- Needed: the upper bearing for a spice mill's crank shaft, which also carries a turning shutter. Datum: the lid's underside, z = 0.
- Lid: 0.8 mm sheet, 7.7 mm hole, flat for 13 mm across.
- Shutter: 0.5 mm thick, 10 mm bore, running against the lid.
- Wave washer under the shutter: 12.6 x 10 mm, 0.8 mm high as fitted, pressing with 15 N; it needs a seat.
- Shaft: 6.12 mm plain shank. Its upper end moves between z = -0.4 and z = -2.6 with the grind setting; above it is M6 thread, which must not rub.
- An M6 nut, 10 mm across flats, turns on top and hangs the shaft. Keep that face below z = 2.
- Worst load, with the crank turned and leaned on at once: 51 N sideways from the shaft, 50 N down from the nut.
- Peppercorns touch it. Assembly is by small hand press.
- 100,000 a year.

One turned piece can be bearing, pivot, washer seat and thrust face. It is C260 brass: almost free of lead, since it touches food, and soft enough to rivet.

The bore is reamed to 6.2 mm, so the shank runs in it and the 6 mm thread passes clear. The bush reaches 7 mm below the lid. With the shaft at its lowest, 4.4 mm of shank is still inside, and 51 N over 6.2 x 4.4 mm is 1.9 MPa.

Under the lid comes a 9.8 mm pivot for the shutter. It is 1.3 mm long, the shutter's 0.5 plus the washer's 0.8. A 13 mm flange below it carries the whole washer.

The 7.6 mm neck goes up through the lid and is riveted to a head 9.4 mm across and 0.4 mm high, where the nut bears. Its wall is only 0.7 mm, but the finished head covers 39 mm², and at some 600 MPa for brass worked that hard a flat punch needs about 24 kN. That is too much for a small hand press, so the head as drawn misses that need. It must be formed on a bench orbital riveter, which works it a little at a time with about a fifth of the force, 5 kN; a pilot in the bore keeps it from closing.

The model, in CadQuery:

```python
"""Lid bush. z = 0 is the shoulder under the lid."""

import cadquery as cq

WAVE_H = 0.8
LID_T = 0.8
BUSH_D = 8.4
BUSH_L = 7
FLANGE_D = 13
FLANGE_T = 1.2
PIVOT_D = 9.8
BUSH_NECK_D = 7.6
BUSH_HEAD_D = 9.4
BUSH_HEAD_H = 0.4
SHUTTER_T = 0.5
BEARING_D = 6.2
PIVOT_L = SHUTTER_T + WAVE_H
peened = True

spread = (BUSH_HEAD_D**2 - BEARING_D**2) / (BUSH_NECK_D**2 - BEARING_D**2)
neck_l = LID_T + (0 if peened else BUSH_HEAD_H * spread)

bush = (
    cq.Workplane("XY")
    .circle(BUSH_D / 2)
    .extrude(-BUSH_L)
    .union(cq.Workplane("XY").circle(PIVOT_D / 2).extrude(-PIVOT_L))
    .union(cq.Workplane("XY", origin=(0, 0, -PIVOT_L)).circle(FLANGE_D / 2).extrude(-FLANGE_T))
    .union(cq.Workplane("XY").circle(BUSH_NECK_D / 2).extrude(neck_l))
)
if peened:
    bush = bush.union(
        cq.Workplane("XY", origin=(0, 0, LID_T)).circle(BUSH_HEAD_D / 2).extrude(BUSH_HEAD_H)
    )

result = bush.faces(">Z").workplane().hole(BEARING_D)
```
